A carriage runs on two rods and carries a long overhanging arm; 150 a year. Datum: the front rod's axis and the arm's middle plane; x along the rods, y back, z up, in mm.

- Rods of 10 at y 0 and 70, with two ball bushes, 19 x 29, on each. The overhang presses the front rod with 55 N and lifts the rear one with 35 N.
- The arm's foot lies at z 14. It has M4 screws at x -8 and 3, y 34 and 50, and 3 mm dowels at x -2.5, y -12 and 55.
- A 6 mm toothed belt passes at y -18, z -4. It is gripped at x -25 by a plate with M3 screws 14 apart.
- The frame's top is at z -20. A flat cable, 18 wide, rolls on it between the rods, is clamped to the carriage at x -40, y 35 by M3 screws 25 apart, and leaves upward at x -52. It needs 25 of height to roll.
- A cable junction has an M3 screw on top at x -52, y 49.

Four bushes have to share two true lines, so both bores are machined through one aluminium block in one setting, then anodised. The block is 66 mm long, which holds two 29 mm bushes in a row with 8 mm between. The bores are 19.03 mm, a slip fit that lets the bushes line up on the rods while retaining compound sets.

The cable shapes the underside. A tunnel 42 mm wide runs through between the rods, and its roof is 26 mm above the frame, enough for the rolling loop. A slot in the roof lets the cable out upward.

The roof is 8 mm thick, so the arm's M4 screws get one and a half diameters of thread and end short of the tunnel. At least 4 mm of metal stays round each bush; the belt clamp's threads come closer to the bore, but in the gap between two bushes. The dowel holes, 67 mm apart, are 0.03 mm under size: pressed pins square the arm to its travel, which screws in clearance holes would not do. The front face, at y -18, lies against the belt and has two M3 threads for its clamp.

The model, in CadQuery:

```python
"""X carriage. Its x is the brief's, but y and z start elsewhere: here the front rod's axis lies at y 375, z -42."""

import cadquery as cq

PITCH = {2: 0.4, 2.5: 0.45, 3: 0.5, 4: 0.7, 5: 0.8, 6: 1}
BELT_OUT = 7  # radius of the belt's outer face on a pulley
PIN_PRESS = 0.03
X_ROD_Y = (375, 445)
X_ROD_Z = 255
X_MID_Y = sum(X_ROD_Y) / 2
X_BELT_Y = 350
X_BELT_Z = 251
X_BUSH_SEAT = 19.03
FLEX_CLAMP_SPAN = 25
ARM_Z = 297
ARM_LOW = -28
CARRIAGE_X, CARRIAGE_Y, CARRIAGE_H = (-58, 8), (X_BELT_Y + BELT_OUT, 459), 30
TUNNEL_TOP, FLEX_ROOF_X, FLEX_SLOT_X = ARM_LOW - 8, -40, -52  # the flat cable's clamp under the carriage and its way up
DOWEL_D, DOWEL_L, DOWEL_X, DOWEL_Y = 3, 10, -2.5, (363, 430)  # they square the arm to the X axis
X_CLAMP_X = -25
X_CLAMP_SPAN = 14
EDGE = 0.4

ROOT_SCREWS = [(x, y) for x in (-8, 3) for y in (409, 425)]
DOWELS = [(DOWEL_X, y) for y in DOWEL_Y]
JUNCTION = (-38, 424)
ROOF_CLAMP_SCREWS = [(FLEX_ROOF_X, X_MID_Y + s * FLEX_CLAMP_SPAN / 2) for s in (-1, 1)]
X_CLAMP_SCREWS = [(X_CLAMP_X, X_BELT_Z - ARM_Z + s * X_CLAMP_SPAN / 2) for s in (-1, 1)]


def block(x, y, z):
    """A box between limits."""
    return cq.Workplane("XY", origin=(x[0], y[0], z[0])).box(
        x[1] - x[0], y[1] - y[0], z[1] - z[0], centered=False
    )


low, rod_z = ARM_LOW - CARRIAGE_H, X_ROD_Z - ARM_Z
roof = ARM_LOW - TUNNEL_TOP
top = cq.Workplane("XY", origin=(0, 0, ARM_LOW))
front = cq.Workplane("XZ", origin=(0, CARRIAGE_Y[0], 0))

bushes = (
    cq.Workplane("YZ", origin=(CARRIAGE_X[0], 0, 0))
    .pushPoints([(y, rod_z) for y in X_ROD_Y])
    .circle(X_BUSH_SEAT / 2)
    .extrude(CARRIAGE_X[1] - CARRIAGE_X[0])
)

carriage = (
    block(CARRIAGE_X, CARRIAGE_Y, (low, ARM_LOW))
    .cut(block((-80, 80), (X_ROD_Y[0] + 14, X_ROD_Y[1] - 14), (low - 10, TUNNEL_TOP)))
    .cut(bushes)
    .edges("%CIRCLE")
    .chamfer(EDGE)
)

carriage = (
    carriage.copyWorkplane(top)
    .pushPoints(ROOT_SCREWS)
    .hole(4, roof)
    .copyWorkplane(top)
    .pushPoints(DOWELS)
    .hole(DOWEL_D - PIN_PRESS, DOWEL_L / 2)
    .copyWorkplane(top)
    .pushPoints([(JUNCTION[0] - 14, JUNCTION[1])] + ROOF_CLAMP_SCREWS)
    .hole(3, roof)
    .copyWorkplane(top)
    .pushPoints([(FLEX_SLOT_X, X_MID_Y)])
    .slot2D(20, 4, 90)
    .cutBlind(-roof)
)

# blind threads with their tap drill three pitches deeper
carriage = (
    carriage.copyWorkplane(front)
    .pushPoints(X_CLAMP_SCREWS)
    .hole(3, 5.5)
    .copyWorkplane(front)
    .pushPoints(X_CLAMP_SCREWS)
    .hole(3 - PITCH[3], 5.5 + 3 * PITCH[3])
)

result = carriage
```
